When our gate ram pulls, 2,500 N tries to drag its thrust bearing out of the gear case. This part holds the bearing's outer ring, centres the tube that follows, and carries an end-stop buffer.

Zero is the bearing's front face; forward is positive. The bearing is 35 mm outside, and its inner ring turns and is 22 mm across. The case closes round the part in two halves. Its bore is 35 mm up to its end face at 6 mm, with a groove 39.4 mm across from -0.1 to 3.1 mm. The tube starts at 6 mm and has four inner lands, 39 mm apart across the axis. A turning shaft of 21 mm passes through. The buffer is a rubbery ring, 24.6 mm bore and 30 mm outside, with its rear face at 10 mm and its front at 25 mm. Make 4,000 a year; greased, -20 to +50 °C.

Since the case closes in halves, a one-piece ring can sit in its groove without screws. It is turned from 6061 bar.

The rim is 38.8 mm across and 3 mm thick. In pull it bears on the groove's front wall outside the 35 mm bore: 2,500 N / 220 mm² = 11 MPa. A 34.95 mm neck fits the case bore and centres the ring. In front of it a 38.8 mm pilot enters the tube, with 0.1 mm to each land and a 1 mm chamfer to lead it in.

A recess 29 mm across and 1 mm deep keeps the ring off the turning inner race. The 22 mm bore clears the shaft by 0.5 mm all round.

The buffer stretches over a 25 mm stub, 4 mm long, and rests on the pilot's face. The stub ends 11 mm short of the buffer's front, so it doesn't limit the squash.

CAD program (FreeCAD, mm):

```python
"""Bearing retainer. Its rim lies in the case's groove and holds the thrust bearing; its pilot centres the tube, and its stub carries the rear buffer."""

import FreeCAD as App
import Part
from FreeCAD import Vector

FRONT_BEARING, FRONT_BEARING_X = (17, 35, 14), 161  # 3003, double-row angular contact, 6.2 kN static; it takes the thrust both ways
RETAINER_D, RETAINER_RIM_T, RETAINER_PILOT_AT, RETAINER_PILOT_L, RETAINER_STUB_L = 38.8, 3, 6.2, 3.8, 4
RETAINER_BORE = 22
RETAINER_RECESS_D = 29
RETAINER_RECESS_L = 1
RUN_PLAY = 0.05
ROD_D = 25
EDGE = 0.5
SOCKET_X = FRONT_BEARING_X + FRONT_BEARING[2]
BUFFER_X = SOCKET_X + RETAINER_PILOT_AT + RETAINER_PILOT_L


def turned(outline):
    """The solid of revolution about Z with this outline of (diameter, z) corners."""
    points = [Vector(d / 2, 0, z) for d, z in outline]
    face = Part.Face(Part.makePolygon(points + points[:1]))
    return face.revolve(Vector(0, 0, 0), Vector(0, 0, 1), 360)


def land(d, z0, z1, start=EDGE, end=EDGE):
    """Corners of one diameter from z0 to z1, with a chamfer at either end; a bore's chamfers are negative."""
    return [(d - 2 * start, z0)] * bool(start) + [(d, z0 + abs(start)), (d, z1 - abs(end))] + [(d - 2 * end, z1)] * bool(end)


def relief(d, z, width):
    """A ring to be cut away from height z on, which leaves a groove d across; here that is the neck between rim and pilot."""
    base = Vector(0, 0, z)
    return Part.makeCylinder(d / 2 + 3, width, base).cut(Part.makeCylinder(d / 2, width, base))


RETAINER_L = BUFFER_X + RETAINER_STUB_L - SOCKET_X
RETAINER_OUTLINE = land(RETAINER_D, 0, BUFFER_X - SOCKET_X, 0.3, 1) + land(ROD_D, BUFFER_X - SOCKET_X, RETAINER_L, 0, EDGE)
RETAINER_INSIDE = land(RETAINER_RECESS_D, 0, RETAINER_RECESS_L, 0, 0) + land(RETAINER_BORE, RETAINER_RECESS_L, RETAINER_L, 0, -0.3)
RETAINER_NECK_D = FRONT_BEARING[1] - RUN_PLAY

retainer = turned(RETAINER_OUTLINE + RETAINER_INSIDE[::-1])
retainer = retainer.cut(relief(RETAINER_NECK_D, RETAINER_RIM_T, RETAINER_PILOT_AT - RETAINER_RIM_T))

result = retainer
Part.show(result)
```
